The outer face of our robot car's wheel looks plain. Design an insert that gives it a bright, faceted look from across a classroom. It has no mechanical work beyond surviving knocks and fingers.

It lies in a ring-shaped recess of the ABS hub, 40.8 mm outside and 25.6 mm inside diameter. The recess is 3.6 mm deep, and the insert must stay below the rim so that walls and chair legs do not scrape it. The recess floor has three 2.5 mm holes at a radius of 16.5 mm, 120° apart, each at least 3.5 mm deep. It must not come off in use, and nobody needs to remove it later. The wheel turns at up to 200 rpm indoors. Make 16,000 a year, as cheaply as the look allows.

Facets catch the light without any plating or paint, so the pattern is moulded into a plain ring of silver ABS, which also cements well to an ABS hub.

The ring is 1.6 mm thick, 40.6 mm outside and 25.8 mm inside, with 0.1 mm of room at each edge of the recess. On it stand 144 pointed diamonds in four rows of 36. Alternate rows are turned by half a pitch, so the diamonds interlock into a lattice and fill the band almost to its edges. They are 1 mm high, which brings the top to 2.6 mm, 1 mm below the rim.

The diamonds taper to small tips and so leave the mould freely.

Three pegs, 2.4 mm across and 3 mm long, locate the ring and take the cement. Their ends are chamfered to find the holes.

The model, in CadQuery:

```python
"""Wheel trim."""

from math import pi
import cadquery as cq

TRIM_R = 20.3
TRIM_BORE_R = 12.9
TRIM_T = 1.6
DIAMONDS, DIAMOND_ROWS, DIAMOND_L, DIAMOND_H = 36, (14.4, 15.9, 17.4, 18.8), 2.8, 1
HUB_SCREWS, HUB_SCREW_R, TRIM_PEG_D, TRIM_PEG_L = 3, 16.5, 2.5, 3.5


def diamond(r):
    across = 0.94 * pi * r / DIAMONDS
    base, tip = (
        [(x * size * DIAMOND_L / 2, y * size * across) for x, y in ((1, 0), (0, 1), (-1, 0), (0, -1))]
        for size in (1, 0.12)
    )
    return (
        cq.Workplane("XY", origin=(0, 0, TRIM_T))
        .polyline(base).close()
        .workplane(offset=DIAMOND_H)
        .polyline(tip).close()
        .loft(ruled=True)
    )


trim = (
    cq.Workplane("XY")
    .circle(TRIM_R)
    .circle(TRIM_BORE_R)
    .extrude(TRIM_T)
    .polarArray(HUB_SCREW_R, 180, 360, HUB_SCREWS)
    .circle(TRIM_PEG_D / 2 - 0.05)
    .extrude(-(TRIM_PEG_L - 0.5))
    .faces("<Z")
    .edges()
    .chamfer(0.3)
)

for row, r in enumerate(DIAMOND_ROWS):
    stud = diamond(r).val()
    studs = (
        cq.Workplane("XY")
        .polarArray(r, row * 180 / DIAMONDS, 360, DIAMONDS)
        .eachpoint(lambda loc: stud.moved(loc))
    )
    trim = trim.union(studs)

result = trim
```
